Inside a roller brush, a gear motor has to turn the tube that surrounds it. This part links the two.

The tube is octagonal, 57 mm across flats inside, with 1.5 mm rounds in its corners. The plug is fitted to the motor first and then slides about 230 mm down the tube. The roller has its own bearings, so the link need not centre it.

Take the motor shaft's collar as the datum. From it the shaft runs 19.5 mm, 14 mm in diameter, with a key 5 mm wide and 16 mm long that stands 2 mm proud. An M5 screw and a washer 20 mm across close the shaft's end and should clamp the part against the collar.

Torque: 6.2 N m rated, 12 N m peak, in both directions at 250 rpm. Some damp gets in. Yearly need: 400.

Torque passes twice: from the key to the plug, and from the plug's flats to the tube. At peak the key presses with 12,000 / 7 = 1,714 N on 11 × 2 mm of straight flank, or 78 MPa, which 6061-T6 carries well. 

The blank is turned, then the octagon is milled and the keyway broached. The plug is 56.7 mm across flats, 0.3 mm less than the tube. That lets it slide far in and leaves the centring to the roller's own bearings. Its corners are turned down to 60.5 mm, so they clear the rounds in the tube, and a 45-degree nose finds the opening.

The length is 20 mm, 0.5 mm more than the shaft, so the washer clamps the plug and not the shaft's end. The keyway is 2.3 mm deep, 0.3 over the key, and runs right through, as a broach needs.

CAD program (CadQuery, mm):

```python
"""Drive plug. Keyed on the gear motor's shaft, it turns the core from inside."""

import math

import cadquery as cq

LEAD = 0.5  # lead-in chamfer
CORE_W, CORE_WALL, CORE_PLAY = 60, 1.5, 0.3
PLUG_W = CORE_W - 2 * CORE_WALL - CORE_PLAY
PLUG_CORNER_D = 60.5
DRIVE_PLUG_L = 20
BRUSH_SHAFT_D = 14
SMALL_KEY = (5, 16, 3)
SMALL_KEYWAY = 2.3


def plug_shank(length):
    """Corners of a plug before its flats are cut, from its nose up to z = 0."""
    return [(PLUG_W / 2 - LEAD, -length), (PLUG_CORNER_D / 2, (PLUG_CORNER_D - PLUG_W) / 2 + LEAD - length), (PLUG_CORNER_D / 2, 0)]


def core_plug(length, *corners):
    """An octagon that enters the core tube below z = 0."""
    octagon = (
        cq.Workplane("XY")
        .rect(PLUG_W, PLUG_W)
        .extrude(-length)
        .edges("|Z")
        .chamfer(PLUG_W / (2 + math.sqrt(2)))
    )
    return (
        cq.Workplane("XZ")
        .polyline([*plug_shank(length), *corners])
        .close()
        .revolve(360, (0, 0, 0), (0, 1, 0))
        .intersect(octagon)
    )


DRIVE_PLUG_BORE = [(BRUSH_SHAFT_D / 2 + LEAD, 0), (BRUSH_SHAFT_D / 2, -LEAD)]

keyway = (
    cq.Workplane("XY", origin=(0, 0, -DRIVE_PLUG_L))
    .box(BRUSH_SHAFT_D / 2 + SMALL_KEYWAY, SMALL_KEY[0], DRIVE_PLUG_L, centered=(False, True, False))
)

result = core_plug(DRIVE_PLUG_L, *DRIVE_PLUG_BORE, (BRUSH_SHAFT_D / 2, -DRIVE_PLUG_L)).cut(keyway)
```
